Two flush strips finish the left and right margins of a plotter's deck. We need 40,000 a year.

Take the deck's middle as origin and the floor of the strips' recess as z = 0. The recess is 3 mm deep. It runs from x = 249, where a slot for a moving leg ends, out to the deck's edge. The deck is 611 x 505 mm with R50 corners, and the strip follows that edge.

Three wells lie at x = 277, y = -170, 0 and 170. Each is 7.4 mm wide at the top, 7.1 at the bottom and 8.5 deep. A 2.9 mm tapping screw comes up through each well's floor.

A touch board, 28 x 125 mm, is glued under the right strip only. It hangs in an opening in the recess's floor, from x = 261 to 293 and y = -152 to -23. Its keys must sense a finger through the strip, and its lamps must show. Hands and sleeves rub over the strips all day.

White ABS, moulded 3 mm thick, fills the recess flush. It does not screen the touch keys as metal would. Whether the lamps show brightly enough through 3 mm has to be tried on first mouldings.

The outline and the three bosses are symmetrical front to back. The same strip, turned half round, therefore serves the other side, and one mould makes both.

The inner edge stands 0.5 mm back from the slot, and the outline starts 0.3 mm inside the deck's 611 x 505. A 0.5 mm chamfer round the lower edge turns the seam into an even shadow line, which hides small differences in height. The upper edge is rounded by 1 mm for sleeves and hands.

The bosses start at 6 mm and taper by 1 degree, so they drop into the wells with room to spare and stand on their floors. Each has a 2.4 mm cored hole for its screw, so nothing shows from above.

CAD program (CadQuery, mm):

```python
"""Side strip, drawn in the right-hand recess. x and y are the brief's; the recess floor is at z = 77 here, and the bosses point down."""

import cadquery as cq

WIDTH = 611
DEPTH = 505
CORNER = 50
DECK_Z = 80
DRAFT = 0.6
SEAM_X = 249
STRIP_T = 3
PILOT = 2.4
BOSS_D = 6
STRIP_SCREW_X, STRIP_SCREW_Y, STRIP_BOSS_Z = 277, (-170, 0, 170), 68.5
INSET = 0.3

low = DECK_Z - STRIP_T
spots = [(STRIP_SCREW_X, y) for y in STRIP_SCREW_Y]

plan = (
    cq.Sketch()
    .rect(WIDTH - 2 * INSET, DEPTH - 2 * INSET)
    .vertices()
    .fillet(CORNER - INSET)
)
inboard = (
    cq.Workplane("XY", origin=(-WIDTH, 0, low))
    .box(WIDTH + SEAM_X + 0.5, 2 * DEPTH, STRIP_T, centered=(False, True, False))
)
strip = (
    cq.Workplane("XY", origin=(0, 0, low))
    .placeSketch(plan)
    .extrude(STRIP_T, taper=3)
    .cut(inboard)
)
strip = strip.faces(">Z").edges().fillet(1)
strip = strip.faces("<Z").edges().chamfer(0.5)  # the shadow line of the seam

# The bosses narrow downward from the underside.
underside = cq.Plane(origin=(0, 0, low), xDir=(1, 0, 0), normal=(0, 0, -1))
bosses = (
    cq.Workplane(underside)
    .pushPoints(spots)
    .circle(BOSS_D / 2)
    .extrude(low - STRIP_BOSS_Z, taper=1)
)

# Cored holes for tapping screws.
pilots = (
    cq.Workplane("XY", origin=(0, 0, STRIP_BOSS_Z))
    .pushPoints(spots)
    .circle(PILOT / 2)
    .extrude(low - STRIP_BOSS_Z, taper=DRAFT)
)

result = strip.union(bosses).cut(pilots)
```
